Clamps a carbon boom up into a saddle under an aircraft's wing. Each boom has two of these, 94 mm apart.

- Datum: the boom's axis, z up.
- Boom: 14 mm outside, thin-walled, must not be crushed.
- Saddle: its flat underside lies 0.4 mm above the axis, 30 mm wide and 12 mm long at each clamping place. It has M3 threads 11 mm either side of the axis, 5 mm deep.
- Load: a lift motor pulls up with 24 N, 196 mm beyond the nearer cap. The far cap then holds 24 × 196 / 94 = 50 N downward.
- Vibration from the rotors; grass and damp below.
- The boom must come off with a hex key for repair.
- 400 a year.

Fifty newtons over two screws is 25 N each, which a small printed half-clamp can hold. I use PETG, since a clamp stays under steady load, and filament-print it standing on its end so the layers run round the boom.

The cap is a half ring, 2.5 mm thick, with a flange each side: 30 mm wide overall, 12 mm long, 5 mm thick. The screws sit 4 mm outside the tube, so 25 N bends a flange with 0.1 N m, about 2 MPa in a 12 × 5 mm section. Tightening bends it far more. At a torque of 0.1 N m an M3 screw pulls with about 0.1 / (0.2 × 0.003) = 167 N, which bends the flange with 0.67 N m, or 13 MPa. At 0.5 N m it would be 67 MPa, and PETG yields near 50. The screws are therefore tightened to 0.1 N m and no more, which still leaves a wide margin over 25 N as the plastic relaxes.

The bore is 14 mm with no play. The flanges stop 0.4 mm below the axis, which leaves 0.8 mm to the saddle; the screws therefore pull on the tube before the faces can meet. The half ring spreads that grip round the lower half of the thin wall: at 0.1 N m the two screws press with 333 N over 14 × 12 mm, or 2 MPa. No stop limits the grip, so the torque limit protects the tube too.

The holes are 3.4 mm, for M3 screws put in from below. A drop of low-strength thread lock in the saddle's metal inserts, kept off the PETG, holds the screws against the rotors' vibration and still lets a hex key undo them.

The model, in build123d:

```python
"""Boom cap."""

from build123d import *

TUBE_14 = (14, 12)
CAP_L, CAP_W, CAP_T, CAP_GAP, CAP_SCREW_X = 12, 30, 5, 0.4, 11
M3_CLEAR = 3.4
CUT = Mode.SUBTRACT

with BuildPart() as cap:
    with BuildSketch(Plane.XZ):
        Circle(TUBE_14[0] / 2 + 2.5)
        RectangleRounded(CAP_W, 2 * (CAP_GAP + CAP_T), 1)
        Circle(TUBE_14[0] / 2, mode=CUT)
        with Locations((0, -CAP_GAP)):
            Rectangle(2 * CAP_W, CAP_W, align=(Align.CENTER, Align.MIN), mode=CUT)
    extrude(amount=CAP_L / 2, both=True)
    with GridLocations(2 * CAP_SCREW_X, 0, 2, 1):
        Hole(M3_CLEAR / 2)

result = cap.part
```
